The sheaves at the top of a stacker's mast sit in a sheet-steel guard that is open below. Make that opening smaller, so that it is harder to reach in beside the moving lines.

From the lift cylinder's axis, the guard's inner faces are at x = -72 and y ±158, with inside corners of radius 14. Its sides end at x = +33, towards the mast wall. The guard rises with the mast, while these pass through the opening:

- the cylinder, 64 mm across at its head;
- two chains, each with strands at x ±44, y ±62, 12 mm thick in x;
- one cable, 5.5 mm, with strands at x ±44, y = 100.

Nothing may rub, even when the chains swing by a few millimetres. It may have to bear a hand's push. 300 a year; it is welded in and painted with the guard.

The lines fill the middle, so what can be closed is a U: a strip along the front and an arm down each side. I cut it by laser from 2 mm S235 and leave it flat. The weld to the guard along three sides stiffens it, so it needs no folds.

The outside follows the guard's inner faces, with the same 14 mm corners, and so places itself for welding. The notch begins at x = -58, which leaves 8 mm to the chains' front strands: room for some swing, and a narrow gap for fingers. At the sides it ends at y ±116, 13 mm outside the cable. The side without a cable stays wider open than it must, so that the piece fits either way up.

The front strip is then 14 mm wide and each arm 42. The notch stays open towards the mast wall, because the rear strands and the cylinder pass there. Its inner corners have a radius of 4 mm.

CAD program (build123d, mm):

```python
"""Guard floor. The lift cylinder's axis is at x = 92, y = 0 here; z = 0 is the underside."""

from build123d import *

UP = (0, 0, 1)
GUARD_X = (18, 125)
GUARD_Y = 160
GUARD_T = 2
GUARD_R = 14
GUARD_NOTCH = (34, 116)


def outline(points, bows=None):
    """A face through (u, v) or (u, v, corner radius); an edge with a bow is an arc that stands out so far to its right."""
    spots, edges = [Vector(*p[:2]) for p in points], []
    for a, b, bow in zip(spots, spots[1:] + spots[:1], bows or [0] * len(spots)):
        edges.append(Edge.make_three_point_arc(a, (a + b) / 2 + (b - a).cross(Vector(UP)).normalized() * bow, b) if bow else Edge.make_line(a, b))
    face = Face(Wire(edges))
    for spot, point in zip(spots, points):
        if len(point) > 2 and point[2]:
            face = face.fillet_2d(point[2], [face.vertices().sort_by_distance(spot)[0]])
    return face if face.normal_at().Z > 0 else -face


def guard_plan(inset):
    return [(GUARD_X[1], GUARD_Y - inset), (GUARD_X[0] + inset, GUARD_Y - inset), (GUARD_X[0] + inset, inset - GUARD_Y), (GUARD_X[1], inset - GUARD_Y)]


a, b, c, d = guard_plan(GUARD_T)
x, y = GUARD_NOTCH
with BuildPart() as floor:
    extrude(outline([a, (*b, GUARD_R), (*c, GUARD_R), d, (d[0], -y), (x, -y, 4), (x, y, 4), (a[0], y)]), amount=GUARD_T)

result = floor.part
```
